If a robot's elbow runs past its range, the outer arm's flank meets a soft cap on the inner arm. This part stands inside the cap and takes the push. Heights are from the face on which the cap stands.
- Arm: a socket 24 mm across and 36 mm deep, with an M8 thread in its floor, on the same axis.
- Cap: 30 mm outside, 36 mm high; bore 24 mm up to height 12, then 20 mm up to 27, with a groove of 25.2 mm from 7 to 11.7. Above 27 it has a 14 mm hole.
- The flank touches the cap from height 18 upwards. A stalled motor pushes sideways with 1.8 kN; keep a tenfold reserve against yield for knocks.
- The cap must push on by hand tools and stay on.
- 500 a year.

The push acts about 27 mm above the socket, so the core bends most at the socket's mouth: 1.8 kN x 27 mm = 49 N m. A 24 mm round with a 9 mm hole has a section modulus of 1,330 mm³, which gives 37 MPa. Ten times that is 370 MPa, too much for mild steel, so the core is turned from quenched and tempered 42CrMo4.

It fills the socket's full 36 mm depth with 0.04 mm of play, and the socket takes the side load. One M8 screw through the middle only holds it down.

Above height 12 it steps down to 20 mm, which leaves 5 mm of soft wall where the arm strikes. Just below the step is a barb of 25.2 mm. Its upper edge is chamfered so that the cap slides on, and its square lower edge catches in the cap's groove.

The part in FreeCAD (millimetres):

```python
"""Bumper core. The steel post inside the elbow's bumper: its socket takes the blow, the screw only holds it down, and a barb holds the cap."""

import FreeCAD as App
import Part
from FreeCAD import Vector

CLEAR = {2.5: 2.9, 3: 3.4, 4: 4.5, 5: 5.5, 6: 6.6, 8: 9, 10: 11, 14: 15.5}
FIT, LEAD_IN = 0.04, 0.5  # a spigot's clearance; the chamfer at bores and spigots
POST_CORE = 24
POST_SOCKET = 36
POST_STEP = 12
POST_TIP = 20
POST_SEAT = 27
POST_BARB = (25.2, 5)


def half_section(profile):
    """Half the section of a round piece, from (diameter, z) corners."""
    points = [Vector(d / 2, 0, z) for d, z in profile]
    return Part.Face(Part.makePolygon(points + points[:1]))


def core_profile():
    d, tip, (barb, barb_len) = POST_CORE - FIT, POST_TIP - FIT, POST_BARB
    return [*broken(d, -POST_SOCKET, 0, LEAD_IN)[:2], (d, POST_STEP - barb_len), (barb, POST_STEP - barb_len), *broken(barb, 0, POST_STEP, 1)[2:],
            (tip, POST_STEP), *broken(tip, 0, POST_SEAT, LEAD_IN)[2:]]


def broken(d, z0, z1, edge=0.3):
    """The corners of a turned diameter with both edges broken."""
    return [(d - 2 * edge, z0), (d, z0 + edge), (d, z1 - edge), (d - 2 * edge, z1)]


core = half_section([(CLEAR[8], -POST_SOCKET), *core_profile(), (CLEAR[8], POST_SEAT)]).revolve(Vector(0, 0, 0), Vector(0, 0, 1), 360)

result = core
Part.show(result)
```
